- The job: a toy robot's head, hollow and printed, carrying separate eyes, ears, mouth and cap. It needs a raised nose.
- Datum: centre of the underside, which stands on the flat torso top. Angles are from the nose.
- Torso: two pairs of lugs, 4.6 wide and 0.5 thick per pair, come up at 4.5 left and right, to be spread inside.
- Face pieces are shaped for a cylinder 28.6 across.
- Eyes: at ±54°, 18.3 up; two tabs each, 3.4 high, 4.4 either side of centre.
- Ears: shank 2.3, at ±90°, 18.6 up.
- Mouth: tabs 3 high, 9.1 either side, 8.6 up.
- Cap: bore 33.0, lower edge 24 up, with four tabs that need something to fold under. Inside, its brim lies 2.15 above that edge, with a bend of 0.8 radius between brim and skirt.
- Any face piece may be pulled with 90 N.
- 10,000 a year, dry indoor use.

A cup open at the top lets the bench reach every lug and tab before the cap closes it. I draw it in two stages from 0.25 mm tinplate, DC01, with a coned chin down to the neck.

The cap's tabs need a ledge, so the wall flares from 14.3 to 16.45 mm radius just below the cap's edge. The tabs fold in under that slope, and the rim above it centres the cap. The rim ends 25.63 mm up, where its outer corner just seats in the cap's inside bend with the cap's edge 24 mm up. A rim of 25.75 mm would hold the cap about 0.12 mm high. One that ends where the bend begins, at 25.35 mm, would let it sink 0.28 mm, for nothing else stops the cap.

The floor has two slots of 4.9 × 0.8 mm for the torso's lugs. Ear holes are 2.4 mm. The eye and mouth slots on each cheek are all punched from one direction, 45° off the nose, so one cam punch serves three slots. Seen that way each is 0.9 mm wide, placed so that the tab lies close to the edge it folds over.

The nose is struck outward from the wall, 1.14 mm proud just above its rounded lower end and fading upward, with 0.6 mm blends so the thin sheet can stretch.

The part in CadQuery (millimetres):

```python
"""Head."""

import cadquery as cq
from math import asin, atan2, copysign, cos, degrees, radians, sin, tan

TIN = 0.25
SLOT_PLAY = 0.15  # round a tab in its slot, a side
LUG_W = 4.6
NECK_LUG_X = 4.5
LUG_SLOT_W, LUG_SLOT_L = 0.8, LUG_W + 2 * SLOT_PLAY
HEAD_R, NECK_R, CHIN_H, CHIN_R = 14.3, 9.2, 4.1, 2
JAW = (12.2, 3)  # the hollow between neck and chin
FLARE_Z, RIM_Z, RIM_R = 22.2, 24, 16.45
CAP_BRIM_H = 2.4
CAP_EDGE_R = 0.8
CAP_PLAY = 0.05  # round the rim, a side
RIM_TOP = RIM_Z + CAP_BRIM_H - TIN - CAP_EDGE_R + (CAP_EDGE_R ** 2 - (CAP_EDGE_R - CAP_PLAY) ** 2) ** 0.5  # its outer corner seats in the cap's bend
NOSE_Z, NOSE_H, NOSE_R, NOSE_TOP_R, NOSE_PROUD = 11.6, 6.4, 2.8, 1.3, 1.3
NOSE_TIP_R, NOSE_BLEND_R = 0.6, 0.6
EYE_Z = 18.3
EYE_ANGLE = 54
EYE_TAB_W, EYE_TAB_X = 3.4, 4.4
FACE_SLOT_W, FACE_PUNCH_ANGLE = 0.9, 45  # the slots of each cheek are punched from one direction
EAR_Z = 18.6
EAR_SHANK_D = 2.3
MOUTH_Z = 8.6
MOUTH_TAB_X = 9.1
MOUTH_TAB_W = 3
HOLE_PLAY = 0.1


def polar(r, angle):
    return cq.Vector(r * cos(radians(angle)), r * sin(radians(angle)))


def on_head(angle, z):
    """A plane on the head's side, `angle` to the left of the nose: z points out, y up."""
    out = polar(1, angle - 90)
    return cq.Plane(out * HEAD_R + cq.Vector(0, 0, z), xDir=polar(1, angle), normal=out)


FLARE = degrees(atan2(RIM_R - HEAD_R, RIM_Z - FLARE_Z))


def face_slot(angle, x, z, tab_w):
    """Place and size of the slot for a tab x beside the direction `angle`, as its punch sees it. The tab lies at the edge that it folds over."""
    r = HEAD_R - TIN / 2
    spare = (FACE_SLOT_W - TIN) / 2 - SLOT_PLAY
    return r * sin(radians(angle - FACE_PUNCH_ANGLE) + asin(x / r)) + copysign(spare, x), z, FACE_SLOT_W, tab_w + 2 * SLOT_PLAY


FACE_SLOTS = [face_slot(0, MOUTH_TAB_X, MOUTH_Z, MOUTH_TAB_W), *(face_slot(EYE_ANGLE, s * EYE_TAB_X, EYE_Z, EYE_TAB_W) for s in (1, -1))]


def bend(before, corner, after, radius, offset):
    """Start, middle and end of the arc that rounds a corner of a line, moved `offset` to the line's left."""
    before, corner, after = (cq.Vector(*p) for p in (before, corner, after))
    u, v = (corner - before).normalized(), (after - corner).normalized()
    along, across = u + v, v - u
    reach = radius * across.Length / along.Length
    middle = corner + across.normalized() * (2 * radius / along.Length - radius)
    arc = (corner - u * reach, u), (middle, along), (corner + v * reach, v)
    return [(p + cq.Vector(-d.y, d.x).normalized() * offset).toTuple()[:2] for p, d in arc]


def head_section(top=RIM_TOP):
    r, rim, lift = HEAD_R - TIN / 2, RIM_R - TIN / 2, TIN / 2 * tan(radians(FLARE / 2))
    points = [(0, TIN / 2), (NECK_R, TIN / 2), JAW, (r, CHIN_H), (r, FLARE_Z + lift), (rim, RIM_Z + lift), (rim, top)]
    radii = (CHIN_R / 2, CHIN_R, CHIN_R, CHIN_R / 2, 2 * TIN)
    corners = list(zip(points, points[1:], points[2:], radii))

    section = cq.Workplane("YZ").moveTo(0, 0)
    for corner in corners:
        start, middle, end = bend(*corner, -TIN / 2)
        section = section.lineTo(*start).threePointArc(middle, end)
    section = section.lineTo(RIM_R, top).lineTo(RIM_R - TIN, top)
    for corner in reversed(corners):
        start, middle, end = bend(*corner, TIN / 2)
        section = section.lineTo(*end).threePointArc(middle, start)
    return section.lineTo(0, TIN).close()


def face_form(inset):
    """The face as a solid drum with the nose blended into it, `inset` under its outside."""
    low, high = NOSE_Z - 2 * NOSE_BLEND_R, NOSE_Z + NOSE_H + 2 * NOSE_BLEND_R
    cone = (
        cq.Workplane(obj=cq.Solid.makeCone(NOSE_R - inset, NOSE_TOP_R - inset, NOSE_H - 2 * inset))
        .rotate((0, 0, 0), (0, 0, 1), 90)
        .translate((0, NOSE_R - HEAD_R - NOSE_PROUD, NOSE_Z + inset))
        .faces("<Z").edges().fillet(NOSE_TIP_R - inset)
    )
    drum = (
        cq.Workplane("XY", origin=(0, 0, low))
        .circle(HEAD_R - inset)
        .extrude(high - low)
        .rotate((0, 0, 0), (0, 0, 1), 90)
    )
    form = cone.union(drum)
    side = max(form.faces().vals(), key=lambda f: f.Area())
    return form.newObject(side.innerWires()[0].Edges()).fillet(NOSE_BLEND_R + inset)


embossed = True

head = head_section().revolve(360, (0, 0), (0, 1))
if embossed:
    head = head.union(face_form(0)).cut(face_form(TIN))

head = head.cut(
    cq.Workplane("XY")
    .pushPoints([(-NECK_LUG_X, 0), (NECK_LUG_X, 0)])
    .box(LUG_SLOT_L, LUG_SLOT_W, 4 * TIN)
)
head = head.cut(
    cq.Workplane("YZ", origin=(0, 0, EAR_Z))
    .circle((EAR_SHANK_D + HOLE_PLAY) / 2)
    .extrude(RIM_R, both=True)
)
for side in (1, -1):
    for x, z, w, h in FACE_SLOTS:
        head = head.cut(
            cq.Workplane(on_head(side * FACE_PUNCH_ANGLE, z))
            .center(side * x, 0)
            .box(w, h, HEAD_R / 2)
        )

result = head
```
